A removable probe enters the pipe of a gas meter through a socket. Heights count from the seat on which the probe's collar lands; the pipe's axis lies 52 mm below.

- Below: a pipe 42.4 mm outside, with a 13 mm hole and a 15 mm counterbore whose floor is at -32.5. The socket is welded there.
- Above: a flat collar, 34 mm across, with a spigot 12.9 mm in diameter and 12 mm long. A 4 mm pin, 13.7 mm off the axis on the downstream side, reaches down to -9.
- Around: an M36 x 1.5 nut whose mouth comes down to -9.
- Seal: an O-ring 17 x 2 between seat and collar.
- Gas at 16 bar lifts the probe with 555 N. A push of 200 N may act 146 mm above the seat.
- The front needs a visible mark.
- -30 to 80 °C, damp air; 2,000 a year.

I turn the socket from 316 bar, which welds to the stainless pipe and resists damp air. One 13 mm bore runs right through, so the spigot is guided and the probe's tip meets no ledge.

The face groove is 21 mm outside, 2.7 mm wide and 1.5 mm deep. It squeezes the 2 mm cord by 25 % and is 78 % full, while collar and seat still meet metal to metal.

The threaded head is 9 mm high, as far as the nut reaches. A 4.2 mm hole for the pin goes right through it, leaving 1.1 mm of land beside the groove. Below, the body narrows to 23 mm. Just above the weld the side push gives 34.7 Nm over 1,070 mm³, or 32 MPa.

A 14.9 mm nose, 2 mm long, locates in the counterbore under a 3 mm high weld bevel. The mark is a blind 3 mm hole, 1 mm deep.

The model, in build123d:

```python
"""Branch socket."""

from build123d import *

EDGE, PLAY = 0.5, 0.2
SOCKET_D, BRANCH_D = 23, 13
SOCKET_L, NOSE_D, NOSE_L, FOOT_H = 32.5, 15, 2, 3  # its nose pilots in the pipe, under a weld bevel
MARK_D, MARK_DEEP, MARK_Z = 3, 1, -19
UNION_M = 36
UNION_L = 9
LEAD = 1  # chamfer at a thread's start
GROOVE_D, GROOVE_W, GROOVE_DEEP = 21, 2.7, 1.5  # face seal for an O-ring 17 x 2; it vents at the nut's first half turn
PIN_D = 4
PIN_R = 13.7
SLIP = 0.1


def turned(*points):
    """A half section (r, z) turned about Z."""
    with BuildPart() as body:
        with BuildSketch(Plane.XZ):
            Polygon(*points, align=None)
        revolve(axis=Axis.Z)
    return body.part


def make_ring(outside, inside, height):
    """A flat ring; here it cuts the O-ring's groove."""
    with BuildPart() as ring:
        with BuildSketch():
            Circle(outside / 2)
            Circle(inside / 2, mode=Mode.SUBTRACT)
        extrude(amount=height)
    return ring.part


r, bore, nose = UNION_M / 2, BRANCH_D / 2, (NOSE_D - SLIP) / 2
with BuildPart() as socket:
    add(turned((bore, -SOCKET_L), (nose, -SOCKET_L), (nose, NOSE_L - SOCKET_L), (SOCKET_D / 2, NOSE_L + FOOT_H - SOCKET_L),
               (SOCKET_D / 2, -UNION_L), (r - LEAD, -UNION_L), (r, LEAD - UNION_L), (r, -LEAD), (r - LEAD, 0), (bore + EDGE, 0), (bore, -LEAD)))
    add(make_ring(GROOVE_D, GROOVE_D - 2 * GROOVE_W, -GROOVE_DEEP), mode=Mode.SUBTRACT)
    with Locations((PIN_R, 0)):  # for the locating pin
        Hole((PIN_D + PLAY) / 2)
    with Locations(Plane.XZ.offset(SOCKET_D / 2) * Pos(0, MARK_Z)):  # the mark, a blind spot on the front, which is the -Y side
        Hole(MARK_D / 2, MARK_DEEP)

result = socket.part
```
